A syringe barrel of 13.7 mm diameter lies along the flat, 23 mm wide handle of a wooden claw, and something must carry it at the right height. Its plunger ends in a 16 mm disc, which has to clear the handle's top by at least 1 mm yet reach 2 mm or more into a slider whose top is 4.2 mm above the handle. Measured along the handle from the crank pivots, the handle ends at -133.5 mm and the slider comes back to -79.6 mm. The barrel's flange is 1.8 mm thick, with its rear face at -84.5 mm. It stands upright, 14.7 mm wide at the barrel's underside, and passes down into the handle. Two ties, 2.5 mm wide, bind barrel and handle at -125 and -87 mm. They run straight from the barrel's sides to the handle's top edges, 10.5 mm off centre. We need 20,000 a year.

Height comes first. The disc's radius is 1.15 mm more than the barrel's, so clearing the handle by 1 mm takes at least 2.15 mm, and reaching 2 mm into the slider allows at most 3.35 mm. Standard 3 mm plywood fits between: the disc clears by 1.85 mm and reaches in by 2.3 mm. A flat piece of that gauge is simply laser-cut.

The outline follows the handle's width and rounded end, so nothing stands out in the hand. It stops at -82 mm, 2.4 mm short of the slider at its rearmost. A recess 15 mm wide and 2.5 mm deep in the front edge lets the flange pass, and the flange's rear face bears on its floor.

The tie notches are 3 mm wide and 2 mm deep. The strap slopes outward on its way down and is 9.5 mm off centre at the pad's top, exactly where the notch floor lies. The strap therefore runs straight and draws tight on the barrel.

CAD program (build123d, mm):

```python
"""Pad. Lifts the barrel to the slider's level."""

from build123d import *

PLY = 3
HANDLE_W = 23
HANDLE_END = -133.5
HANDLE_R = 4
NOTCH_W = 3
PAD_NOTCH_DEPTH = 2
TIE_XS = (-125, -87)
PAD_FRONT = -82
RECESS_W = 15
FLANGE_SEAT = -84.5  # floor of the recess, on which the barrel's flange bears


def corners(sketch, x, y):
    """The sketch's two corners at x and either side of the centre line."""
    return [v for v in sketch.vertices() if abs(v.X - x) < 0.01 and abs(abs(v.Y) - y) < 0.01]


def left_and_right(*points):
    return [(x, side * y) for x, y in points for side in (1, -1)]


TIE_NOTCHES = left_and_right(*[(x, HANDLE_W / 2) for x in TIE_XS])  # on the handle's edges

with BuildPart() as pad:
    with BuildSketch() as outline:
        with Locations(((HANDLE_END + PAD_FRONT) / 2, 0)):
            Rectangle(PAD_FRONT - HANDLE_END, HANDLE_W)
        fillet(corners(outline, HANDLE_END, HANDLE_W / 2), HANDLE_R)
        with Locations(*TIE_NOTCHES):
            Rectangle(NOTCH_W, 2 * PAD_NOTCH_DEPTH, mode=Mode.SUBTRACT)
        with Locations(((FLANGE_SEAT + PAD_FRONT) / 2, 0)):  # recess for the flange
            Rectangle(PAD_FRONT - FLANGE_SEAT, RECESS_W, mode=Mode.SUBTRACT)
    extrude(amount=PLY)

result = pad.part
```
